This shaft carries the drive for a robot's last axis from the elbow to the wrist, inside a rotating tube of 15 mm bore. It turns at up to 2,917 rpm and passes 1.6 N m, or 10.4 at the motor's peak.

Positions along the axis, from the rear face of the rear bearing:
- ball bearings 6201 (12 mm bore) at 0–10 and 35–45
- belt pulley, 12 mm bore, at 46–78, its keyway centred on 66
- drawn-cup needle bearings for a 12 mm shaft, without inner rings, sealed on both sides, at 604.5–618.5 and 1,240.5–1,254.5
- mitre gear, 12 mm bore, at 1,256–1,271.5

Both hubs have 4 mm keyways. An end washer closes each end; the rear one must not clamp the bearings against the pulley. The shaft is lowered through the needle bearings after they are fitted. We build 400 a year.

The needle bearings have no inner rings, so their rollers run on the shaft itself and it must be hard. Hardened and ground 12 mm shafting, bought in lengths, gives that surface without any turning along 1.27 m.

The longest span between bearings is 636 mm. Taken as simply supported it whirls at about 3,600 rpm, above the 2,917 needed. At 1.6 N m the shaft winds up by about 0.7°.

It is 1,271.7 mm long and stands 0.2 mm out of the rear bearing, so the end washer seats on the shaft. Each end is ground to a taper, 0.5 mm deep over 1.5 mm, which finds the needle bearings and opens their lips. M4 threads, 9 mm deep, go into the soft core. Two keyways, 4 wide and 2.5 deep, are milled through the hard skin: 16 mm long for the pulley and 10 for the gear.

The model, in build123d:

```python
"""Twist shaft."""

import math
from collections import namedtuple
from build123d import *

X, Y, Z = Vector(1, 0, 0), Vector(0, 1, 0), Vector(0, 0, 1)


def seat(origin, way, across=None):
    """A place on a face: its z points out of the metal."""
    return Plane(origin, (Y if abs(way.X) > 0.9 else X) if across is None else across, way)


def several(places):
    return places if isinstance(places, list) else [places]


FOREARM_L = 1225
STOCK = 3
DRAFT = 1.5
PITCH = {3: 0.5, 4: 0.7, 5: 0.8, 6: 1, 8: 1.25, 10: 1.5, 12: 1.75, 16: 2, 20: 2.5}
KEY_W = 4
GEAR_KEY = 10
PULLEY_KEY = 16
KEY_SEAT = 2.5
Mitre = namedtuple("Mitre", "module teeth face bore hub front mount screw")
SMALL_MITRE = Mitre(1.5, 20, 6, 12, 22, 11.5, 27, 4)
BEARINGS = {"6209": (45, 85, 19), "6005": (25, 47, 12), "6805": (25, 37, 7), "6808": (40, 52, 7), "6901": (12, 24, 6), "6201": (12, 32, 10)}
BELT_W = 20
BELT_EDGE = 2
PULLEY_HUB = 8
PULLEY_W = BELT_W + 2 * BELT_EDGE
SHIM_T = 1
WRIST_BELTS = {"R": (47, 75, 118.5, 48), "B": (47, 84, 45, 22), "T": (36, 66, 0, -4)}  # pulley teeth, belt teeth, bearing of the motor, x of the pulley


def rounded(corners):
    """A face from corners (u, v) or (u, v, radius)."""
    points, joints = [Vector(*c[:2]) for c in corners], []
    for k, (corner, here) in enumerate(zip(corners, points)):
        radius = corner[2] if len(corner) > 2 else 0
        a, b = (points[k - 1] - here).normalized(), (points[(k + 1) % len(points)] - here).normalized()
        half = math.radians(a.get_angle(b)) / 2
        leg = radius / math.tan(half)
        joints.append([here + a * leg, here + (a + b).normalized() * (radius / math.sin(half) - radius), here + b * leg] if radius else [here])
    edges = []
    for joint, following in zip(joints, joints[1:] + joints[:1]):
        edges += [Edge.make_three_point_arc(*joint)] if len(joint) > 1 else []
        edges += [Edge.make_line(joint[-1], following[0])] if (joint[-1] - following[0]).length > 1e-6 else []
    shape = Face(Wire(edges))
    return shape if shape.normal_at().Z > 0 else rounded(corners[::-1])


def oblong(u0, u1, v0, v1, radius=0):
    return [(u0, v0, radius), (u1, v0, radius), (u1, v1, radius), (u0, v1, radius)]


def centred(wide, high, radius=0):
    return oblong(-wide / 2, wide / 2, -high / 2, high / 2, radius)


def block(place, corners, up, down=0, edge=0, under=0, draft=DRAFT):
    """An outline drawn up and down from its parting plane with draft, and the far edges rounded."""
    halves = []
    for height, radius in ((up, edge), (down, under))[:2 if down else 1]:
        with BuildPart() as half:
            extrude(rounded(corners), height, taper=draft)
            if radius:
                fillet(half.faces().sort_by(Axis.Z)[-1].edges(), radius)
        halves.append(half.solid())
    return (halves[0].fuse(halves[1].mirror(Plane.XY)) if down else halves[0]).moved(place.location)


def prism(place, corners, height, edge=0):
    return block(place, corners, height, edge=edge, draft=0)


def rods(places, d, z0, z1):
    return [Solid.make_cylinder(d / 2, z1 - z0, p.offset(z0)) for p in several(places)]


def remove(solids):
    add(solids, mode=Mode.SUBTRACT)


def note(part, kind, **sizes):
    vars(part).setdefault("features", []).append(dict(kind=kind, **sizes))


def cut(part, solids):
    vars(part).setdefault("cuts", []).extend(several(solids))


def machined(part):
    """Makes all the cuts so far in one go."""
    if "cuts" in vars(part):
        remove(vars(part).pop("cuts"))


def finished(part):
    machined(part)
    piece = part.part
    piece.features = vars(part).get("features", [])
    return piece


def turned(part, profile):
    revolve(Plane.XZ * rounded(profile), Axis.Z)
    note(part, "turned", profile=profile, blank=part.part)


def pocket(part, place, wide, high, radius, depth=0, rise=STOCK + 2):
    cut(part, prism(place.offset(-depth), centred(wide, high, radius), depth + rise))
    note(part, "pocket", places=[place], wide=wide, high=high, radius=radius, depth=depth, rise=rise)


def tapped(part, places, d, depth, through=False, pitch=None, drill=None):
    pitch = pitch or PITCH[d]
    deep = drill or (depth if through else depth + 2 * pitch)
    cut(part, rods(places, d, -depth, 0.5) + ([] if through else rods(places, d - pitch, -deep, 0)))
    note(part, "hole", places=several(places), d=d - pitch, depth=deep, through=through, ream=False, tap=(d, pitch, depth))


def keyway(part, shaft_d, height, length=GEAR_KEY):
    pocket(part, seat((shaft_d / 2, 0, height), X, Z), length, KEY_W, KEY_W / 2, KEY_SEAT, rise=1)


HOUSING_SPACER = 25
T_BEARINGS = [WRIST_BELTS["T"][3] - PULLEY_HUB - SHIM_T - BEARINGS["6201"][2] - k * (HOUSING_SPACER + BEARINGS["6201"][2]) for k in range(2)]
T_SHAFT = (T_BEARINGS[1] - 0.2, FOREARM_L - SMALL_MITRE.front)  # the end washer seats on the shaft, and so can't clamp the bearings against the pulley
SPINDLE_D = 12
KEY_INSET = 8
T_LEAD_IN = (0.5, 1.5)
PULLEY_KEYS = {axis: x + PULLEY_W / 2 for axis, (*_, x) in WRIST_BELTS.items()}


def shaft_profile(d, length, bore_d=0, lead_in=(0.5, 0.5)):
    deep, long = lead_in
    return [(bore_d / 2, 0), (d / 2 - deep, 0), (d / 2, long), (d / 2, length - long), (d / 2 - deep, length), (bore_d / 2, length)]


def make_twist_shaft():
    """z = 0 is its rear end, 0.2 mm behind the rear bearing's rear face. Its ends are tapered, and it is lowered in upright, to find the needle bearings and open their lips. Taken as simply supported it would whirl at about 3600 rpm, and it runs to 2917"""
    length = T_SHAFT[1] - T_SHAFT[0]
    with BuildPart() as p:
        turned(p, shaft_profile(SPINDLE_D, length, lead_in=T_LEAD_IN))
        tapped(p, [Plane.XY.offset(length), seat((0, 0, 0), -Z)], 4, 9)
        keyway(p, SPINDLE_D, PULLEY_KEYS["T"] - T_SHAFT[0], PULLEY_KEY)
        keyway(p, SPINDLE_D, length - KEY_INSET)
        return finished(p)


result = make_twist_shaft()
```
